This part carries the left drive motor and lets its wheel follow the floor. Datum: floor under the base's centre; x outward, y backward, z up.

- Pivot: a boss 20 in diameter, x 122 to 168, at y −100, z 44.
- Gearmotor: 60 mm square flange facing outward at x 160, axis at y 0, z 75; pilot 50, 2 high; four M5 on a 70 circle, at 45°.
- Wheel: centre x 190, inner face x 170.
- Spring: 32 outside, on a vertical 12 mm sleeve at x 135, y 54. It presses down at z 102 with 41 N.
- Rubber buffer round that sleeve, top at z 84: lower stop.
- Chassis plate, underside z 70, present behind y 82: upper stop.

The wheel moves 10 mm up and 8 down. It bears 95 N, and scrubs sideways with up to 57 N when the robot turns. Indoors, wet floors. 500 a year.

One sheet can do all of this: a 5 mm plate standing between motor flange and wheel, x 160 to 165, with a tab bent inward for the spring. I laser cut it from S355, bend it once and zinc plate it after the boss is welded in.

The weakest place is the neck behind the pivot, 26 mm high. Scrub bends it sideways: 57 × 76 = 4.3 N m over 109 mm³, 40 MPa. Twist from wheel, spring and motor adds about 35 MPa in shear, so it is comfortable.

The motor's pilot sits in a 50.2 hole. The tab's top is at z 102, and its slot is 15 × 26. The long way runs fore and aft, because the tab moves about 6 mm forward and 4 back past the sleeve as the arm swings. The slot's centre is set 1.3 mm back to share that out. A small step beside the tab relieves the bend. Behind it the plate runs on as a tail to y 90, z 51, which meets the chassis plate from below at full travel.

CAD program (FreeCAD, mm):

```python
"""Left swing arm."""

import math
import FreeCAD as App
import Part
from FreeCAD import Vector

SIDES = (1, -1)  # left, right
CLEAR = {3: 3.4, 4: 4.5, 5: 5.5, 6: 6.6, 8: 9}  # clearance holes, ISO 273 medium
WHEEL_D = 150
AXLE_Z = WHEEL_D / 2
MOTOR_X = 160
MOTOR_PCD = 70
MOTOR_PILOT = 50
SWING_T = 5
PIVOT_Y = -100
PIVOT_Z = 44
BOSS_OD = 20
EYE_END = 14
TAB_Z, TAB_Y, TAB_X, TAB_R, TAB_SLOT, TAB_SLOT_OFF = 97, (37, 73), 117, 7.5, (15, 26), 1.3
TAIL = (90, 51)  # (y, z): the bump stop, which meets the chassis plate from below
SWING = (
    (PIVOT_Y - EYE_END, PIVOT_Z - EYE_END), (-86, PIVOT_Z - EYE_END), (-33, 40), (TAIL[0], 40), TAIL, (TAB_Y[1], TAIL[1]), (TAB_Y[1], 88), (TAB_Y[0], 88),
    (TAB_Y[0], 84), (32, 84), (32, 108), (-33, 108), (-76, PIVOT_Z + EYE_END), (PIVOT_Y - EYE_END, PIVOT_Z + EYE_END),
)  # (y, z)
POST_X = 135
POST_Y = 54


def ring(pcd, count, start=0):
    return [(pcd / 2 * math.cos(a), pcd / 2 * math.sin(a)) for a in (math.radians(start + 360 * k / count) for k in range(count))]


def strip(points, thickness, radius):
    """The section of a sheet that is bent square at each corner of its middle line, with that inside radius."""
    ways = [(b - a).normalize() for a, b in zip(points, points[1:])]
    reach = radius + thickness / 2
    sides = []
    ends = []
    for s in SIDES:
        edges = []
        shifts = [Vector(0, s * thickness / 2, 0).cross(way) for way in ways]
        here = first = points[0] + shifts[0]
        for k, corner in enumerate(points[1:-1]):
            start = corner - ways[k] * reach + shifts[k]
            end = corner + ways[k + 1] * reach + shifts[k + 1]
            centre = corner + (ways[k + 1] - ways[k]) * reach
            middle = centre + (ways[k] - ways[k + 1]).normalize() * (start - centre).Length
            edges.append(Part.LineSegment(here, start).toShape())
            edges.append(Part.Arc(start, middle, end).toShape())
            here = end
        last = points[-1] + shifts[-1]
        edges.append(Part.LineSegment(here, last).toShape())
        sides.append(edges)
        ends.append((first, last))
    near, far = [Part.LineSegment(a, b).toShape() for a, b in zip(*ends)]
    return Part.Face(Part.Wire(sides[0] + [far] + sides[1][::-1] + [near]))


MOTOR_SCREWS = ring(MOTOR_PCD, 4, 45)


def make_left_swing_arm():
    t, (y0, y1) = SWING_T, TAB_Y
    side = [Vector(MOTOR_X, y, z) for y, z in SWING]
    arm = Part.Face(Part.makePolygon(side + side[:1])).extrude(Vector(t, 0, 0))

    def corners(shape, wanted):
        return [
            e for e in shape.Edges
            if abs(e.CenterOfMass.x - (MOTOR_X + t / 2)) < 0.01 and wanted(e.CenterOfMass.y, e.CenterOfMass.z)
        ]

    eye = corners(arm, lambda y, z: y < PIVOT_Y - EYE_END + 0.1)
    arm = arm.makeFillet(EYE_END - 1, eye)
    top_and_tail = corners(arm, lambda y, z: z > 107.9 or (y > TAIL[0] - 0.1 and z < TAIL[1] - 1))
    arm = arm.makeFillet(5, top_and_tail)

    holes = [(0, AXLE_Z, MOTOR_PILOT / 2 + 0.1), (PIVOT_Y, PIVOT_Z, BOSS_OD / 2 + 0.1)]
    holes += [(y, AXLE_Z + z, CLEAR[5] / 2) for y, z in MOTOR_SCREWS]
    for y, z, r in holes:
        arm = arm.cut(Part.makeCylinder(r, t + 2, Vector(MOTOR_X - 1, y, z), Vector(1, 0, 0)))

    # the spring's seat
    seat = strip(
        [Vector(MOTOR_X + t / 2, y1, TAB_Z - TAB_R - 2), Vector(MOTOR_X + t / 2, y1, TAB_Z + t / 2), Vector(TAB_X, y1, TAB_Z + t / 2)],
        t, TAB_R,
    ).extrude(Vector(0, y0 - y1, 0))
    arm = arm.fuse(seat).removeSplitter()

    length, width = TAB_SLOT
    slot = Part.makeBox(length, width, t, Vector(POST_X - length / 2, POST_Y + TAB_SLOT_OFF - width / 2, TAB_Z))
    slot = slot.makeFillet(4, [e for e in slot.Edges if e.BoundBox.ZLength > t / 2])
    return arm.cut(slot).removeSplitter()


result = make_left_swing_arm()
Part.show(result)
```
